This handle carries a deep-bore gage's head at one end and its locking knob at the other, and houses the rod between them. Taking the mouth of the head's neck as zero, the socket is plain at 4.6 mm to 3.5 mm deep, threaded M4.5 x 0.35 to 6.97 mm, and floored at 7.5 mm round a 3.2 mm hole, where the handle must also trap a 3.17 mm collar; outward, that pin's 2 mm tail ends at 7.3 mm, a 2.1 mm rod under up to 460 N runs on to the tip of the knob's M3.5 x 0.35 screw at 265.4 mm, and the knob's face stands at 273.4 mm and must never seat. The rod would buckle unsupported; the handle may weigh 32 g, works in oily, wet hands, must unscrew for cleaning, and is needed 3,000 times a year.

A long, small bore is cheapest bought as drawn tube, so I use hard-drawn S355 tube (E355+C) of 4.6 mm outside and 2.4 mm inside, satin chromed. The bore holds the rod within 0.15 mm a side and is too small for the collar. The piece weighs about 26 g.

At the head end, a 4.57 mm pilot fills the socket's mouth, with the thread behind it and a plain 3.9 mm end that reaches the floor. Seated there dry, the joint can be undone. The thread's root is the weak section: with the head held and no help from the pilot, about 10 N sideways at the knob brings it to yield.

The far end stops at 272.2 mm, 1.2 mm short of the knob. It is tapped 9 mm deep, more than the screw needs. The last 46 mm carry a diamond knurl for wet fingers, 0.15 mm deep, which leaves about 0.4 mm of wall over the thread.

CAD program (FreeCAD, mm):

```python
"""Handle."""

import FreeCAD as App
import Part
from FreeCAD import Vector
from math import atan, cos, degrees, pi, radians, sin, tan

LENGTH = 300
EDGE, CHAMFER = 0.1, 0.2
PLAY = 0.03  # comes off the pilot's diameter
BALL_D = 9.2
NECK_END = 12.5
NECK_THREAD, NECK_PITCH = 4.5, 0.35  # M4.5 x 0.35 to DIN 13
SOCKET_FLOOR = 5  # +-0.04 from the centre of the head's ball; the handle's end seats on it
SOCKET_L = NECK_END - SOCKET_FLOOR
MOUTH_L = 3.5  # the socket's unthreaded mouth, where the handle's full wall takes the bending
KNOB_L = 9.5
KNOB_X = LENGTH - BALL_D / 2 - KNOB_L
GAP = 1.2  # stays open when the knob is tight
SCREW_D = 3.5
HANDLE_D = 4.6
HANDLE_L = KNOB_X - GAP - NECK_END
HANDLE_BORE, TAP_DRILL_D, HANDLE_DRILLED, HANDLE_TAPPED = 2.4, 3.2, 10, 9
PILOT_L = MOUTH_L - 2 * NECK_PITCH  # in the neck's mouth; the thread runs out before it, with no relief
DOG_D, DOG_L = 3.9, 1  # the handle's plain end, which reaches past the neck's thread
GRIP_TEETH, GRIP_PITCH = 16, 1.25
GRIP_DIAMONDS = 37
GRIP_L = GRIP_DIAMONDS * GRIP_PITCH
KNURL_DEPTH, KNURL_FLAT, KNURL_FLANK = 0.15, 0.1, 35


def knurled(blank, d, start, length, teeth, pitch):
    """The blank with a band of diamonds, each standing where a right-hand and a left-hand ridge cross."""
    helix = atan(pi * (d - 2 * KNURL_DEPTH) / (teeth * pitch))
    width, height = (pitch - KNURL_FLAT) * sin(helix), KNURL_DEPTH + KNURL_FLAT / 2
    crest = width - 2 * height / tan(radians(KNURL_FLANK))
    profile = [
        Vector(-width / 2, d / 2 - height, -pitch),
        Vector(width / 2, d / 2 - height, -pitch),
        Vector(crest / 2, d / 2, -pitch),
        Vector(-crest / 2, d / 2, -pitch),
    ]
    ridge = Part.Face(Part.makePolygon(profile, True)).extrude(Vector(0, 0, 2 * pitch))
    right, left = (
        ridge.rotated(Vector(0, 0, 0), Vector(0, 1, 0), hand * degrees(helix)) for hand in (1, -1)
    )
    diamond = right.common(left).Solids[0]
    margin = length % pitch / 2  # the half diamonds at the band's ends are left out
    diamonds = [
        diamond.transformed(
            App.Placement(
                Vector(0, 0, start + margin + i * pitch / 2),
                App.Rotation(Vector(0, 0, 1), (i + 2 * j) * 180 / teeth),
            ).toMatrix()
        )
        for i in range(1, 2 * int(length / pitch))
        for j in range(teeth)
    ]
    floor_r = d / 2 - KNURL_DEPTH  # the grooves' floors lie on a cylinder
    corners = [
        Vector(floor_r * cos(i * pi / teeth), floor_r * sin(i * pi / teeth), start)
        for i in range(2 * teeth)
    ]
    core = Part.Face(Part.makePolygon(corners, True)).extrude(Vector(0, 0, length))
    grooves = Part.makeCylinder(d, length, Vector(0, 0, start)).cut(core)
    return blank.cut(grooves).fuse(diamonds)


pilot = Part.makeCylinder((HANDLE_D - PLAY) / 2, PILOT_L, Vector(0, 0, -PILOT_L))
thread = Part.makeCylinder(NECK_THREAD / 2, SOCKET_L - DOG_L, Vector(0, 0, DOG_L - SOCKET_L))
thread_end = min(thread.Edges, key=lambda edge: edge.CenterOfMass.z)
thread = thread.makeChamfer((NECK_THREAD - DOG_D) / 2, [thread_end])
dog = Part.makeCylinder(DOG_D / 2, SOCKET_L, Vector(0, 0, -SOCKET_L))

handle = Part.makeCylinder(HANDLE_D / 2, HANDLE_L)
handle_end = max(handle.Edges, key=lambda edge: edge.CenterOfMass.z)
handle = handle.makeChamfer(CHAMFER, [handle_end])
handle = handle.multiFuse([pilot, thread, dog]).removeSplitter()

# supports the rod against buckling along its whole length
bore = Part.makeCylinder(HANDLE_BORE / 2, SOCKET_L + HANDLE_L, Vector(0, 0, -SOCKET_L))
bore_edge = Part.makeCone(HANDLE_BORE / 2 + EDGE, HANDLE_BORE / 2, EDGE, Vector(0, 0, -SOCKET_L))
drilled = Part.makeCylinder(TAP_DRILL_D / 2, HANDLE_DRILLED, Vector(0, 0, HANDLE_L - HANDLE_DRILLED))
tapped = Part.makeCylinder(SCREW_D / 2, HANDLE_TAPPED, Vector(0, 0, HANDLE_L - HANDLE_TAPPED))
for hole in (bore, bore_edge, drilled, tapped):
    handle = handle.cut(hole)

result = knurled(handle, HANDLE_D, HANDLE_L - GRIP_L, GRIP_L, GRIP_TEETH, GRIP_PITCH)
Part.show(result)
```
